Two hand knobs clamp the lid of a small vacuum chamber; please design the knob. Each runs on an M8 swing bolt of 17-4PH stainless steel that pivots on a pin in front of the chamber. Measure from that pin along the bolt: the bolt ends at 47 mm, its last 28 mm are threaded, and the top of the lid's fork is at 20.2 mm.

A bronze thrust ring turns with the knob and bears on the fork. Its flange is 22 mm across and 2.5 mm thick; its sleeve is 12.04 mm across and 10 mm long and is pressed into the knob.

Five turns, 6.25 mm, must free the clamp without the knob coming off. Bare fingers should reach the estimated 1 kN of clamping force. The lid's edge is 15 mm behind the bolt's axis, and a leg of the lid's handle stands 61 mm to the side. The knob is wiped with solvent. We need 80 a year.

Finger force sets the head's size. With a friction factor of about 0.2, 1 kN on an M8 thread takes 0.2 x 1000 N x 8 mm = 1.6 Nm. On a 42 mm head that is 76 N at the rim. This holds for greased threads: dry stainless steel has a factor of about 0.3, which takes 2.4 Nm, or 114 N at the rim.

The knob is turned from 304 bar, which needs no coating that solvent could attack. But 304 run dry on the bolt's 17-4PH can gall, and the knob may then seize. So its thread and the ring's lower face get anti-seize paste at assembly, which also keeps the friction factor near 0.2. The user's instructions call for fresh paste whenever solvent has washed it off. A 22 mm neck carries the head 18 mm above the knob's lower face. With the ring's flange, fingers get 20.5 mm above the lid, which the head overhangs by 6 mm.

The lower end is bored 12 mm for the ring's sleeve, 10.3 mm deep, so the flange seats before the sleeve touches bottom. A 0.5 mm chamfer leads the sleeve in. The thread runs on to 25 mm. Tight, the bolt's tip stands at 24.3 mm, just short of the thread's end; five turns slacker, 7.7 mm of thread still holds. The hole is blind, so the top stays closed. Outer edges are chamfered 1 mm for the hand.

CAD program (build123d, mm):

```python
"""Knob. Its lower face is z = 0, 22.7 mm from the bolt's pin when tight; z points away from the pin."""

from build123d import *

Z = Vector(0, 0, 1)
ORIGIN = Vector(0, 0, 0)
UP = (Align.CENTER, Align.CENTER, Align.MIN)
CUT = Mode.SUBTRACT
PITCH = {3: 0.5, 4: 0.7, 5: 0.8, 6: 1, 8: 1.25}
KNOB_D = 42
KNOB_L = 32
KNOB_HEAD = 14
KNOB_EDGE = 1
KNOB_NECK = 22
COLLAR_D = 27
COLLAR_L = 4
KNOB_THREAD = 25
THRUST_SEAT = 12
THRUST_L = 10


def place(origin, z=Z, x=None):
    """A place whose z and x axes point as given."""
    return Plane(origin, x_dir=x, z_dir=z).location


def rod(d, length, way, *starts, mode=Mode.ADD):
    with Locations(*[place(start, way) for start in starts or [ORIGIN]]):
        Cylinder(d / 2, length, align=UP, mode=mode)


def drill(d, depth, way, *starts):
    rod(d, depth, way, *starts, mode=CUT)


def core(d, pitch=None):
    """The drill for a thread."""
    return round(d - (pitch or PITCH[d]) + 0.01, 1)


def tap(d, depth, way, *starts):
    """Blind threads, their core holes two pitches deeper."""
    drill(d, depth, way, *starts)
    drill(core(d), depth + 2 * PITCH[d], way, *starts)


def lead_in(piece, size, *rims):
    """Chamfers round edges about the z axis, each given as (diameter, z)."""
    circles = piece.edges().filter_by(GeomType.CIRCLE)
    chamfer([edge for d, z in rims for edge in circles if abs(2 * edge.radius - d) + (edge.arc_center - Z * z).length < 0.01], size)


def turned(*profile, mode=Mode.ADD):
    """A profile of (diameter, z) revolved about z."""
    with BuildSketch(Plane.XZ) as section:
        Polygon(*[(d / 2, z) for d, z in profile], align=None)
    revolve(section.sketch, Axis.Z, mode=mode)


def stepped(z, *steps, mode=Mode.ADD):
    """Round steps on the z axis from z on, each (diameter, the z where it ends)."""
    profile = [(0, z)]
    for d, end in steps:
        profile += [(d, profile[-1][1]), (d, end)]
    turned(*profile, (0, steps[-1][1]), mode=mode)


under = KNOB_L - KNOB_HEAD
with BuildPart() as knob:
    stepped(0, (COLLAR_D, COLLAR_L), (KNOB_NECK, under), (KNOB_D, KNOB_L))
    lead_in(knob, KNOB_EDGE, (COLLAR_D, 0), (COLLAR_D, COLLAR_L), (KNOB_D, under), (KNOB_D, KNOB_L))
    drill(THRUST_SEAT, THRUST_L + 0.3, Z)
    lead_in(knob, 0.5, (THRUST_SEAT, 0))
    tap(8, KNOB_THREAD, Z)  # gets anti-seize paste at assembly: dry, it can gall on the bolt

result = knob.part
```
